An open toothed belt is joined under a robot's saddle: its two ends butt in the middle of a grooved holder, six teeth of each. This part presses both ends into the grooves.
- The grooved length is 36 mm and the belt is 15 mm wide, in a pocket 15.2 mm high.
- Behind the belt's back there is 3.2 mm of room.
- One M4 set screw presses at the middle, directly over the butt. At 0.5 N m it gives about 625 N.
- The holder backs this part only near the screw; toward the ends nothing supports it.
- The belt pulls with up to 209 N.
- It must go in endways and be reusable when a belt is changed.
- 900 a year.

One screw has to clamp two belt ends that lie on either side of it, so stiffness decides the thickness. With 625 N in the middle and an even reaction over 36 mm, the bending moment is 625 × 36 / 8 = 2,810 N mm.

At 3 mm thick and 15 mm wide the stress is 2,810 / 22.5 = 125 MPa, which mild steel carries. At 2 mm it would be 281 MPa, and the plate would bow and let go of the outer teeth. Three millimetres also leaves 0.2 mm of play for sliding it in.

The plate is 36 × 15 mm, covering all twelve teeth over the belt's full width. It is laser cut from DC01 and zinc plated. Corners of 1 mm radius help it enter the pocket. It needs no hole, since the set screw bears on its plain back.

The model, in OpenSCAD:

```openscad
// Pressure plate.

$fn = 96;

BELT_PITCH = 3;
BELT_W = 15;
HOLDER_TEETH = 12;
HOLDER_L = HOLDER_TEETH * BELT_PITCH;
PRESSURE_T = 3;
CORNER_R = 1;

module rounded(width, height, radius) {
    offset(r = radius)
        square([width - 2 * radius, height - 2 * radius], center = true);
}

// Extrudes a sketch, drawn in X and Z, from y = 0 to y = length.
module along_y(length) {
    translate([0, length, 0])
        rotate([90, 0, 0])
            linear_extrude(height = length)
                children();
}

along_y(PRESSURE_T)
    rounded(HOLDER_L, BELT_W, CORNER_R);
```
